Each of a motor's twelve stator teeth is a 50 mm pack of sheets. Design the last sheet of the pack; its outline will serve for all the others. Origin on the motor's axis, tooth along +y.

The sheet below has three studs, 1.2 across and 0.25 high, at (0, 27) and (±5.5, 35). They must enter this sheet, yet the next pack from the die must not catch on it.

Stator bore 46, outside 75.09. The tooth is wound alone with 0.83 mm wire, nine turns to a layer, over 0.25 mm film. Neighbouring teeth slide together lengthwise and must hold as a loose ring. A 2.5 mm housing pin reaches in to radius 36.5 on the centre line. Insulator pegs of 1.45 mm enter at (±1.3, 34.7).

The gap field is about 0.95 T, at up to 300 Hz. 600,000 a year.

Studs have to enter but none may leave, so where the other sheets have dimples this one is pierced right through with 1.2 mm holes. Sliders in the same die can do that at every hundredth stroke of 0.5 mm M400-50A, so no second tool is needed.

A tooth collects the flux of 12 mm of bore. At 6.6 mm wide it runs at 0.95 × 12 / 6.6 = 1.7 T. The yoke carries half of that flux each way and is 3.4 mm thick at the seams, which gives the same 1.7 T.

The slot is 8.8 mm long, for nine turns, the half-turn shift between layers and the film. The tip is 10.8 mm wide, which leaves slots of only 1.1 mm; that works because no needle has to pass. A round dovetail of 0.9 mm radius on one edge slides into a groove with 0.01 mm of play on the other. The peg holes are 1.5 mm.

The part in CadQuery (millimetres):

```python
"""End lamination. Every hundredth sheet is pierced in place of the dimples, which parts one pack from the next"""

import math
import cadquery as cq

FRAME = 80
FRONT_BORE = 75
STATOR_PIN_D = 2.5
SLOTS, STATOR_BORE, SHRINK_FIT = 12, 46, 0.09  # at 100 C the housing still grips by 0.03
STATOR_D = FRONT_BORE + SHRINK_FIT
SHEET = 0.5
TOOTH_W, TIP_W, TIP_LAND, SLOT_IN, SLOT_OUT, SLOT_R = 6.6, 10.8, 23.2, 24.15, 32.95, 0.4
RIB_AT, RIB_R, RIB_OUT, RIB_PLAY = 35.8, 0.9, 0.6, 0.01
BACK_GROOVE = (STATOR_PIN_D + 0.06, 1.2)
DIMPLES = [(0, 27), (-5.5, 35), (5.5, 35)]
DIMPLE_D = 1.2
PEGS = [(-1.3, 34.7), (1.3, 34.7)]
PEG_HOLE = 1.5


def rise(run, angle):
    return run * math.tan(math.radians(angle))


def mirrored(side):
    """A tooth's outline from its +x half."""
    return [*side, *[(-x, y) for x, y in reversed(side)]]


HALF_SLOT = 180 / SLOTS
IRON = mirrored([(TIP_W / 2, STATOR_BORE / 2 - 1), (TIP_W / 2, TIP_LAND), (TOOTH_W / 2, SLOT_IN), (TOOTH_W / 2, SLOT_OUT),
                 (rise(SLOT_OUT, HALF_SLOT), SLOT_OUT), (rise(FRAME / 2, HALF_SLOT), FRAME / 2)])


def rib(radius, turn):
    return (
        cq.Workplane("XY")
        .center(-RIB_OUT, RIB_AT)
        .circle(radius)
        .extrude(SHEET)
        .rotate((0, 0, 0), (0, 0, 1), turn)
    )


def segment():
    """A T-shaped segment. Its round dovetail slides into the next one's groove, so that twelve hold together as a ring"""
    ring = cq.Workplane("XY").circle(STATOR_D / 2).circle(STATOR_BORE / 2).extrude(SHEET)
    body = (
        cq.Workplane("XY")
        .polyline(IRON)
        .close()
        .extrude(SHEET)
        .intersect(ring)
        .edges("|Z")
        .filter(lambda e: abs(abs(e.Center().x) - TOOTH_W / 2) < 0.01)
        .fillet(SLOT_R)
        .union(rib(RIB_R, HALF_SLOT))
        .cut(rib(RIB_R + RIB_PLAY, -HALF_SLOT))
    )
    # Groove for the housing's pin, and holes for the insulators' pegs
    groove = (
        cq.Workplane("XY")
        .center(0, STATOR_D / 2)
        .rect(BACK_GROOVE[0], 2 * BACK_GROOVE[1])
        .extrude(SHEET)
        .edges("|Z")
        .fillet(SHEET / 2)
    )
    pegs = cq.Workplane("XY").pushPoints(PEGS).circle(PEG_HOLE / 2).extrude(SHEET)
    return body.cut(groove).cut(pegs)


dimples = cq.Workplane("XY").pushPoints(DIMPLES).circle(DIMPLE_D / 2).extrude(SHEET)

result = segment().cut(dimples)
```
